- Leads a track motor's wires across the open gap between a robot's hull and its track unit.
- Datum: the hull wall's outer face; everything lies on one axis.
- Hull wall: 3 mm thick with a 16.3 mm hole. A cable gland comes through from inside, and its M16 × 1.5 thread stands 5 mm out of the wall.
- Track unit's side plate: near face at 17 mm, 4.76 mm thick, with a 20.4 mm hole.
- The wires form a bundle of about 6.5 mm. They don't move in use but must not chafe on the plate.
- Mud, water and stones reach the gap; the hull is to stay IP54.
- Two on each robot, 120 a year.

Wires that cross a metal edge need a smooth lining, and the gland needs something to screw into. One turned acetal piece does both.

Its 24 mm body fills the 17 mm gap. A 20 mm spigot goes on through the plate and ends flush with the far face, so no wire touches the plate's edge. The spigot has 0.4 mm of play in its hole, which takes up small errors between hull and track unit.

The wires bend over the bore's rim at the spigot's end toward the motor. A plain bore would leave a sharp corner there to press into their insulation, so the rim has a 1 mm radius.

The M16 × 1.5 thread is 9 mm deep for the gland's 5 mm, so the gland pulls the bush against the wall before it runs out of thread. The 14.5 mm bore beyond is the thread's tapping size, so one drill serves the whole length. It leaves 2.75 mm of wall in the spigot.

The bush doesn't seal the hull. Water can creep past its bare face and along its thread to the 16.3 mm hole, and the gland's ring closes round the bundle but not between the wires. For IP54, the gland's collar therefore sits on a film of neutral-cure silicone sealant inside the hull, and the same sealant fills the bundle where the gland grips it. Silicone doesn't bond to the PTFE on the thin signal wires, so the gland's nut gets its last half turn once the sealant has cured, and squeezes it against them. Wires that are drawn out for a repair need fresh sealant.

The model, in FreeCAD:

```python
"""Cable bush."""

import FreeCAD as App
import Part
from FreeCAD import Vector

PLATE = 4.76
LEAD_IN = 0.5
STAND_OFF = 17
TOP = STAND_OFF + PLATE


def edges_at(shape, z):
    """The edges whose centre lies at height z."""
    return [e for e in shape.Edges if abs(e.CenterOfMass.z - z) < 1e-4]


# Stepped shaft, with both ends chamfered
bush = Part.makeCylinder(24 / 2, STAND_OFF)
bush = bush.fuse(Part.makeCylinder(20 / 2, PLATE, Vector(0, 0, STAND_OFF))).removeSplitter()
bush = bush.makeChamfer(LEAD_IN, edges_at(bush, 0) + edges_at(bush, TOP))

bush = bush.cut(Part.makeCylinder(16 / 2, 9))  # M16 x 1.5, for the cable gland, whose collar sits on sealant inside the hull
bush = bush.cut(Part.makeCylinder(14.5 / 2, TOP))

rim = min(edges_at(bush, TOP), key=lambda e: e.Length)
bush = bush.makeFillet(1, [rim])  # the wires bend over the bore's rim

result = bush
Part.show(result)
```
